Two gas springs hold the truck's hood open, and each needs a foot on the steel rail that crosses the nose. Please design that foot; 80 a year.

The rail's top is flat, 10 mm thick, and its inner edge lies 5 mm outboard of the spring's centre plane. The spring's lower eye is 8 mm wide with an 8 mm bore, and its axis must sit 48 mm above the rail. It turns on a shoulder screw: shoulder 8 x 10 mm, thread M6 x 11. The spring pushes down with 250 N and stays within about 6 degrees of upright as the hood swings. Someone fits the screw from the middle of the truck, with the hood up.

The push is small and nearly straight down, so a flat plate welded upright on the rail is enough, laser-cut from S235.

Its thickness comes from the screw: 10 mm gives the M6 thread nearly its full length. Standing flush with the rail's inner edge, the plate's face is 5 mm from the spring's centre plane, which leaves 1 mm beside the 8 mm eye.

The outline tapers from 60 mm at the weld to 28 mm at the top, with 8 mm corner radii, and ends 14 mm above the hole. The spring acts 10 mm off the plate's middle, so the foot sees 250 N x 10 mm = 2.5 N m, or 2.5 MPa on 60 x 10.

The part in CadQuery (millimetres):

```python
"""Spring lug. x and z are the truck's own: the rail's top is at z = 887, and the hole's axis at x = 304, z = 935. y runs through the plate only, from face to face."""

import cadquery as cq

RAIL_Z = 877
RAIL_T = 10
SPRING_FOOT = (304, 935)
SPRING_LUG_T = 10

x, z = SPRING_FOOT

# XZ faces -y, so a negative extrusion grows toward +y
hole = cq.Workplane("XZ").moveTo(x, z).circle(6 / 2).extrude(-SPRING_LUG_T)

result = (
    cq.Workplane("XZ")
    .polyline([(x - 30, RAIL_Z + RAIL_T), (x + 30, RAIL_Z + RAIL_T), (x + 14, z + 14), (x - 14, z + 14)])
    .close()
    .extrude(-SPRING_LUG_T)
    .edges("|Y and >Z")
    .fillet(8)
    .cut(hole)
)
```
